A small microswitch cuts the RF when the lid of our match box opens. Its carrier must slide 1 mm up or down from mid-setting, so that the switch can be set to trip correctly.

Take the middle of the switch's two M2 screws as origin, x to the right seen from the front, z up. The screws are 9.5 mm apart on a level line, and their ends reach 3.6 mm past the switch's back. At mid-setting the lid's underside is at z 8.6. The side panel is at x -18.5 and a pillar starts at x 24.

The carrier lies on the inside of the front plate. There a fixed M4 stud stands at (16.5,3.6), and an M3 screw comes from outside through a 5 mm hole at (-13,4.6). A 13 mm square window in the plate, centred at (0,0.1), takes the screw ends and should stay covered.

Room air; 300 a year.

A flat plate, 40 x 17 x 3 mm, does all of this. It is laser cut from 5052-H32, tapped, tumbled and black anodised. The 3 mm gives the M2 threads 7.5 turns and the M3 thread six, so no nuts are needed behind the switch.

The M3 screw travels with the plate inside its 5 mm hole, which allows the 1 mm each way. The M4 stud stays put, so the plate has a 4.5 mm upright slot for it. The slot runs out through the top edge. A closed one with the same travel would leave a strip of only 0.75 mm above it.

At mid-setting the top edge is 1 mm under the lid, just enough for the upward travel. The plate then overlaps the window by 1 mm above and 3 mm below, and still reaches its edge when slid fully down.

CAD program (CadQuery, mm):

```python
"""Switch plate, drawn lying flat: y here is the brief's z, and the top face goes against the front plate."""

import cadquery as cq

HEIGHT = 104
SHEET = 2
TOP = HEIGHT - SHEET
CLEAR = {2: 2.4, 3: 3.4, 4: 4.5, 5: 5.3}
POSTS = [(-63, 97), (64, 97)]
SWITCH_PRESSED, SWITCH_SET = 8.6, 1  # its plate slides 1 up or down, and is set with the lid on to 0.55 past the click
SWITCH_AT, SWITCH_PITCH, SWITCH_PLATE = (-79.5, TOP - SWITCH_PRESSED), 9.5, 3
SWITCH_SCREWS = [(SWITCH_AT[0] + s * SWITCH_PITCH / 2, SWITCH_AT[1]) for s in (-1, 1)]
SWITCH_PLATE_SCREW = (-92.5, 98)

plate = (
    cq.Workplane("XY", origin=(2.5, -0.9, 0))
    .rect(40, 17)
    .extrude(SWITCH_PLATE)
    .edges("|Z")
    .fillet(1)
    .faces(">Z")
    .workplane(origin=(0, 0, SWITCH_PLATE))
    .pushPoints([(POSTS[0][0] - SWITCH_AT[0], POSTS[0][1] - SWITCH_AT[1] - SWITCH_SET + 5)])
    .slot2D(10 + CLEAR[4], CLEAR[4], 90)
    .cutBlind(-SWITCH_PLATE)
)
for places, d in ((SWITCH_SCREWS, 2), ([SWITCH_PLATE_SCREW], 3)):
    plate = (
        plate.faces(">Z")
        .workplane(origin=(0, 0, SWITCH_PLATE))
        .pushPoints([(x - SWITCH_AT[0], z - SWITCH_AT[1]) for x, z in places])
        .hole(d)
    )

result = plate
```
